Design the fork of the single trailing wheel under a robotic mower's tail. Datum: the swivel axis at the ground, x rearward with the wheel trailing, in mm.

- Stem: stainless, 10 across, along the swivel axis. Its lower end is at z = 101.5, and the lowest 13 mm are knurled.
- A washer 20 across and 2 thick lies on top of the fork. Its upper face bears on a fixed bush at z = 116.5.
- Wheel: 96 across, 40 wide, with a 1.6 washer on either side. Its centre is at x = 22, z = 48, on an axle of 8.
- Turns endlessly; must not rub the wheel.
- Worst load: the whole mower set down on its tail, 103 N up through the wheel.
- Soil, wet grass, stones, frost.
- 30,000 a year.

The stem's root is the hard spot. 103 N at 22 mm of trail makes 2.3 Nm, and the fork has to hold that on 13 mm of stem. The peak pressure is about 6 x 2,266 / (10 x 13²) = 8 MPa, which glass-filled nylon takes easily. I mould the fork round the knurled stem, so there is no joint to work loose. The boss is 17 mm across at its top, at z = 114.5, and three ribs tie it to the crown.

Crown and legs are 3.5 mm thick. The crown's underside is at 99.5, so the wheel clears it by 3.5. The legs spread by one degree for the mould and stand 43.9 mm apart inside at the axle, against 43.2 for wheel and washers.

The axle hole is 8.1 mm and drilled through both legs at once after moulding, so they line up. Each leg presses on the axle with 52 / (8 x 3.5) = 1.9 MPa. Seen from the side, the legs narrow toward the axle and end 11 mm below it.

The part in FreeCAD (millimetres):

```python
"""Caster fork."""

import math
import FreeCAD as App
import Part
from FreeCAD import Vector

DRAFT = 1.5
TRAIL = 22
CASTER_R = 48
FORK_TOP, FORK_IN, FORK_LEG, FORK_BOSS, FORK_DRAFT = 103, 21, 3.5, 114.5, 1
STEM_D = 10
STEM_Z = 101.5
STEM_TOP = 162
AXLE_D = 8

X, Y, Z = Vector(1, 0, 0), Vector(0, 1, 0), Vector(0, 0, 1)


def outline(points, u_dir=X, v_dir=Y):
    """A closed wire through (u, v) or (u, v, corner radius)."""
    corners = [u_dir * p[0] + v_dir * p[1] for p in points]
    runs = []
    for k, corner in enumerate(corners):
        come = (corner - corners[k - 1]).normalize()
        go = (corners[(k + 1) % len(corners)] - corner).normalize()
        turn = come.getAngle(go)
        radius = points[k][2] if len(points[k]) > 2 else 0
        reach = radius * math.tan(turn / 2)
        crest = corner + (go - come).normalize() * (radius / math.cos(turn / 2) - radius)
        runs.append((corner - come * reach, crest, corner + go * reach))
    edges = []
    for (start, crest, end), following in zip(runs, runs[1:] + runs[:1]):
        if (end - start).Length > 1e-3:
            edges.append(Part.Arc(start, crest, end).toShape())
        edges.append(Part.LineSegment(end, following[0]).toShape())
    return Part.Wire(edges)


def across(half):
    """A half outline and its mirror image about u = 0."""
    return [*half, *((-p[0], *p[1:]) for p in half[::-1])]


def oblong(u, v, length, width, radius):
    return [(u + a * length / 2, v + b * width / 2, radius) for a, b in ((-1, -1), (1, -1), (1, 1), (-1, 1))]


def tan(degrees):
    return math.tan(math.radians(degrees))


def fork_side():
    """The side view's outline, carried across the mower."""
    points = [(-15, FORK_TOP + 1), (-13, FORK_TOP - 14, 10), (TRAIL - 9, CASTER_R - 11, 9),
              (TRAIL + 12, CASTER_R - 11, 9), (TRAIL + 16, FORK_TOP - 2.5), (TRAIL + 16, FORK_TOP + 1)]
    face = Part.Face(outline(points, X, Z))
    face.translate(Vector(0, 40, 0))
    return face.extrude(Vector(0, -80, 0))


def fork_legs(inset):
    """Seen along x: the room that crown and legs enclose, or their outside."""
    half = FORK_IN + FORK_LEG - inset
    points = across([(half + (FORK_TOP - 20) * tan(FORK_DRAFT), 20), (half, FORK_TOP - inset, 6 - inset)])
    face = Part.Face(outline(points, Y, Z))
    face.translate(Vector(-40, 0, 0))
    return face.extrude(Vector(100, 0, 0))


def fork_rib():
    """A rib on the crown, narrowing by the draft toward its top."""
    height = 8
    inset = height * tan(DRAFT)
    foot = outline(oblong(12, 0, 12, 2.4, 0.4))
    foot.translate(Vector(0, 0, FORK_TOP - 1))
    top = outline(oblong(12, 0, 12 - 2 * inset, 2.4 - 2 * inset, max(0.4 - inset, 0.3)))
    top.translate(Vector(0, 0, FORK_TOP - 1 + height))
    return Part.makeLoft([foot, top], True, True)


def stem_seat():
    """The room for the stem's chamfered lower end."""
    r = STEM_D / 2
    tip = Part.makeCone(r - 0.6, r, 0.6, Vector(0, 0, STEM_Z))
    shank = Part.makeCylinder(r, STEM_TOP - STEM_Z - 0.6, Vector(0, 0, STEM_Z + 0.6))
    return tip.fuse(shank)


def make_caster_fork():
    """The origin lies on the swivel axis at the ground; x runs to the rear."""
    part = fork_legs(0).common(fork_side()).cut(fork_legs(FORK_LEG))

    boss_r = (STEM_D + 7) / 2
    boss_h = FORK_BOSS - FORK_TOP
    boss = Part.makeCone(boss_r + boss_h * tan(FORK_DRAFT), boss_r, boss_h, Vector(0, 0, FORK_TOP))
    rib = fork_rib()
    ribs = [rib.rotated(Vector(0, 0, 0), Z, turn) for turn in (0, 90, 270)]
    part = part.multiFuse([boss] + ribs).removeSplitter()

    axle = Part.makeCylinder((AXLE_D + 0.1) / 2, 80, Vector(TRAIL, -40, CASTER_R), Y)
    return part.cut(stem_seat()).cut(axle).removeSplitter()


result = make_caster_fork()
Part.show(result)
```
